- Job: keep welding current in a robot's magnetic base from reaching the arm and its earth wire, and centre the two on each other.
- Datum: the plate's upper face and centre.
- Above: a flat aluminium adapter, Ø152, with a central spigot Ø39.9 × 3 long.
- Below: a flat aluminium frame with a central hole Ø50.
- Four M8 screws on a Ø76 circle clamp the stack. Each stands in an insulating bush Ø10 that reaches 2 mm below the datum.
- Load: the screws' clamping force, and a tipping moment of 107 N m.
- Voltage across it: below 120 V. Grinding dust and spatter settle around the edge.
- 300 a year.

The plate has to insulate and yet stay stiff under four M8 screws. Phenolic laminate does both; a soft thermoplastic would creep and let the screws go slack.

- **Thickness:** 4 mm between the metals, which is also the surface path at the outer edge that dust would have to bridge.
- **Outline:** Ø152, so the adapter is backed right to its rim.
- **Centring:** a spigot Ø49.9 × 3 enters the frame, and a recess Ø40 × 3.5 takes the adapter's spigot. The two nest, with 5 mm of laminate between them at the side and 3.5 mm below.
- **Holes:** four of Ø10.5. The bushes pass with 0.25 mm all round, so the spigots do the centring.

It is milled from sheet on both sides, which needs no tool of its own.

The model, in build123d:

```python
"""Insulating plate. With the four bushes it parts the arm and its earth from the magnets, which stand on the welding return."""

from dataclasses import dataclass
from build123d import *

LEAD = 0.5  # lead-in chamfer
PITCH = {2: 0.4, 2.5: 0.45, 3: 0.5, 4: 0.7, 5: 0.8, 6: 1, 8: 1.25, 12: 1, **dict.fromkeys((9, 13, 14, 18, 33, 38), 0.5)}  # thread pitches by diameter; from M9, fine threads
SKIRT = 3
FRAME_EYE = 50
ADAPTER_D = 152
ADAPTER_CIRCLE = 76
ADAPTER_PILOT = 40
BARRIER_T = 4
BUSH_D = 10
OVER = Rot(0, 180, 0)
DOWN = (Align.CENTER, Align.CENTER, Align.MAX)


def turned(*corners, plane=Plane.XZ):
    """Half section of a round piece, from corners (diameter, z) or (diameter, z, chamfer)."""
    spots, points = [Vector(c[0] / 2, c[1]) for c in corners], []
    for i, corner in enumerate(corners):
        neighbours = (spots[i - 1], spots[(i + 1) % len(spots)])
        points += [spots[i] + (n - spots[i]).normalized() * corner[2] for n in neighbours] if len(corner) == 3 else [spots[i]]
    return plane * Face(Wire.make_polygon(points))


def circle_of(count, circle, z, start=0.0):
    """Places on a bolt circle, z up."""
    return [Rot(0, 0, start + 360 * i / count) * Pos(circle / 2, 0, z) for i in range(count)]


@dataclass
class Holes:
    """Equal holes. Each place lies in a mouth, with z out of the work."""
    places: list
    d: float
    depth: float
    kind: str = "plain"  # plain, tapped or reamed
    blind: bool = False
    seat: tuple = None  # counterbore: diameter, depth
    sink: float = None  # diameter of a 90 degree countersink

    core = property(lambda h: h.d - PITCH[h.d])
    run_out = property(lambda h: 2 * PITCH[h.d])  # drilled beyond a blind thread

    def heads(self):
        """Where the screws of these holes bear."""
        drop = self.seat[1] if self.seat else 0
        return [p * Pos(0, 0, -drop) for p in self.places]

    def reversed(self):
        """The same through holes, seen from their other mouths."""
        return Holes([p * Pos(0, 0, -self.depth) * OVER for p in self.places], self.d, self.depth, self.kind)

    def threads(self):
        return [thread(self.d, p, 0, -self.depth) for p in self.places]


def thread(d, place, z0, z1, male=False):
    return {"male": male, "d": d, "pitch": PITCH[d], "from": list((place * Pos(0, 0, z0)).position), "to": list((place * Pos(0, 0, z1)).position)}


def drill(*patterns):
    """Cuts patterns of holes in the piece that is being built."""
    for h in patterns:
        with Locations(*h.places):
            Cylinder(h.d / 2, h.depth, align=DOWN, mode=Mode.SUBTRACT)
            if h.kind == "tapped" and h.blind:
                Cylinder(h.core / 2, h.depth + h.run_out, align=DOWN, mode=Mode.SUBTRACT)
            if h.seat:
                Cylinder(h.seat[0] / 2, h.seat[1], align=DOWN, mode=Mode.SUBTRACT)
            if h.sink:
                with Locations((0, 0, 1)):
                    Cone(h.d / 4, h.sink / 2 + 1, h.sink / 2 + 1 - h.d / 4, align=DOWN, mode=Mode.SUBTRACT)


BARRIER_HOLES = Holes(circle_of(4, ADAPTER_CIRCLE, 0), BUSH_D + 0.5, BARRIER_T)

pilot, recess = FRAME_EYE - 0.1, SKIRT + 0.5
with BuildPart() as plate:
    revolve(turned((0, -BARRIER_T - SKIRT), (pilot, -BARRIER_T - SKIRT, LEAD), (pilot, -BARRIER_T), (ADAPTER_D, -BARRIER_T), (ADAPTER_D, 0),
                   (ADAPTER_PILOT, 0, LEAD), (ADAPTER_PILOT, -recess), (0, -recess)))
    drill(BARRIER_HOLES)

result = plate.part
```
